Background: a trolley tug rests its two legs on four small rollers. This is the tread of one roller, permanently fixed to a steel hub.

Requirements, measured from the hub's inner end:
- The hub is 64 mm in diameter and 42 mm long. It has three grooves, 4 mm wide and 1.5 mm deep, starting at 7, 19 and 31 mm.
- The hub's axis runs 40 mm above the floor.
- Fixed steel faces stand 2 mm beyond each end of the hub. There is steel 64 mm above the axis.
- Load 2.7 kN per roller; 3 km/h, about 200 rpm.
- Dry sealed concrete, which must not be marked or chipped. Occasional splashes.
- 480 a year.

The tread must carry 2.7 kN quietly on concrete and never creep on its hub. I choose TPU of 92 Shore A, moulded straight onto the hub. The material flows into the three grooves and is keyed there against sliding off sideways. The grooves are plain rings, so they can't stop the tread from creeping round the hub; a bond must do that. Before moulding, the hub's rim and grooves are degreased, grit-blasted to bare steel and coated with a bonding agent for TPU.

The axis height fixes the outside diameter at 80 mm, which leaves 8 mm of tread over the 64 mm hub. On its outline the load is 2,700/(80 × 41) = 0.8 MPa.

The tread is 41 mm wide and ends 0.5 mm inside each end of the hub, so it keeps 2.5 mm from the steel beside it. The mould parts at the middle of the tread. From there the radius falls by 0.3 mm to each side, a slight crown that also serves as draft. Edges of 2 mm radius keep the tread's corners from being pinched when the roller turns on the spot.

The model, in CadQuery:

```python
"""Roller tyre. Polyurethane of 92 Shore A, moulded into the hub's grooves; the slight crown is its draft. Each tread bears 2.7 kN, 0.8 MPa on its outline."""

import cadquery as cq

ROLLER_R = 40
ROLLER_W = 42
ROLLER_CROWN = 0.3
HUB_R = 32
HUB_GROOVES, HUB_GROOVE = (7, 19, 31), (4, 1.5)

HUB_RIM = [(HUB_R, 0.5), *[(HUB_R - sunk * HUB_GROOVE[1], z + far * HUB_GROOVE[0]) for z in HUB_GROOVES for sunk, far in ((0, 0), (1, 0), (1, 1), (0, 1))],
           (HUB_R, ROLLER_W - 0.5)]

edge = ROLLER_R - ROLLER_CROWN
tyre = (
    cq.Workplane("XZ")
    .polyline([(edge, 0.5), (ROLLER_R, ROLLER_W / 2), (edge, ROLLER_W - 0.5), *HUB_RIM[::-1]])
    .close()
    .revolve(360, (0, 0, 0), (0, 1, 0))
    .edges(cq.selectors.RadiusNthSelector(-2))
    .fillet(2)
)

result = tyre
```
